- A strut that carries a landing leg's load from a cross rail up to the arm of a drone. Signal cables come down inside it.
- Datum: the centre of its foot, on the rail's flat top. The rail is 25 wide, and its long edges are rounded by 2.
- Its head meets the level underside of a plate 170 higher. The head's centre lies 49.4 nearer the aircraft's centre line and 49.4 nearer its mid-length, so the strut leans diagonally. Both ends are welded.
- The plate has a 14 mm cable hole on the strut's axis.
- Up to three cables of 2.5, with plugs 10 across, must leave on the side that faces away from the aircraft's mid-length, within 50 of the rail.
- Worst landing: 4.9 kN along the strut and 400 N m of bending in its plane of lean.
- Water that gets in must run out.
- Number: 200 a year. The frame is heat-treated after welding.

The cables ask for a hollow section and the bending for a stiff one. I take square tube, 25 x 25 x 1.5, in 42CrMo4, which can be hardened to a yield of about 950 MPa with the welded frame.

The tube's flat sides face lengthwise and sideways, so it leans over a corner. Both ends are sawn at a compound angle and lie level against rail and plate. At the plate the weld has no gap to fill. At the rail it has: the slanted cut makes the foot 27 wide across a rail of 25, so the two walls that run along the rail stand over its rounded edges. The gap under them grows from about 0.2 inside to 2 at the rail's side, and the weld must fill it through the whole wall. Along its axis the strut is 184 long.

The cables leave through a slot of 12 x 26 in the outward wall only, centred 32 above the foot along the axis. That is the weakest section: 400 N m and the axial load give roughly 720 MPa there. Cutting the opposite wall as well would gain nothing for the cables. The slot's round ends avoid sharp corners.

A 3 mm hole just above the rail drains the tube, but alone it would not do so fully: as the wall leans inward, the hole rises toward the outside, where its lower edge is 4.7 above the rail, so about 2.5 ml of water would stay in the foot. I therefore have the foot filled with as much pourable sealant after the heat treatment. It goes in through the slot, with the frame level, until it reaches that outer edge, and water then runs out over it. The model below is the bare tube, before it is welded and sealed.

The part in CadQuery (millimetres):

```python
"""Right strut, for the front right and rear left corners.

Drawn upright: Z runs up its axis from the centre of its foot, and -Y faces away from the aircraft's mid-length.
In place it leans by 22.3 degrees, toward +X and +Y.
"""

import math
import cadquery as cq

AXIS_Z = 576
BLOCK = 64
RAIL_TOP = 369
TUBE_CORNER = 2
VENT_D = 3
LEG, LEG_WALL, LEG_LEAN, LEG_SLOT, LEG_SLOT_AT, LEG_DRAIN_AT = 25, 1.5, 16.2, (26, 12), 32, 3
LEG_PLATE = (58, 66, 5)
LEG_SLOPE = math.tan(math.radians(LEG_LEAN))
STRUT_TOP = AXIS_Z - BLOCK / 2 - LEG_PLATE[2]


def box_tube(width, height, wall, length):
    bore = (
        cq.Workplane("XY")
        .box(width - 2 * wall, height - 2 * wall, length)
        .edges("|Z")
        .fillet(TUBE_CORNER - wall)
    )
    return cq.Workplane("XY").box(width, height, length).edges("|Z").fillet(TUBE_CORNER).cut(bore)


def level_plane(hand, z=0):
    """A plane through a leg's axis at z that lies level when the leg leans."""
    return cq.Plane(origin=(0, 0, z), normal=(hand * LEG_SLOPE, -LEG_SLOPE, 1))


def cut_level(tube, rise, hand):
    slab = cq.Workplane(level_plane(hand)).rect(3 * rise, 3 * rise).extrude(rise)
    return tube.intersect(slab)


STRUT_RISE = STRUT_TOP - RAIL_TOP
rise = STRUT_RISE
hand = -1

slot = cq.Workplane("XZ").center(0, LEG_SLOT_AT).slot2D(*LEG_SLOT, angle=90).extrude(LEG)
# after the heat treatment, sealant fills the foot up to this hole
drain = cq.Workplane("XZ").center(0, LEG_DRAIN_AT).circle(VENT_D / 2).extrude(LEG)

result = cut_level(box_tube(LEG, LEG, LEG_WALL, 3 * rise), rise, hand).cut(slot).cut(drain)
```
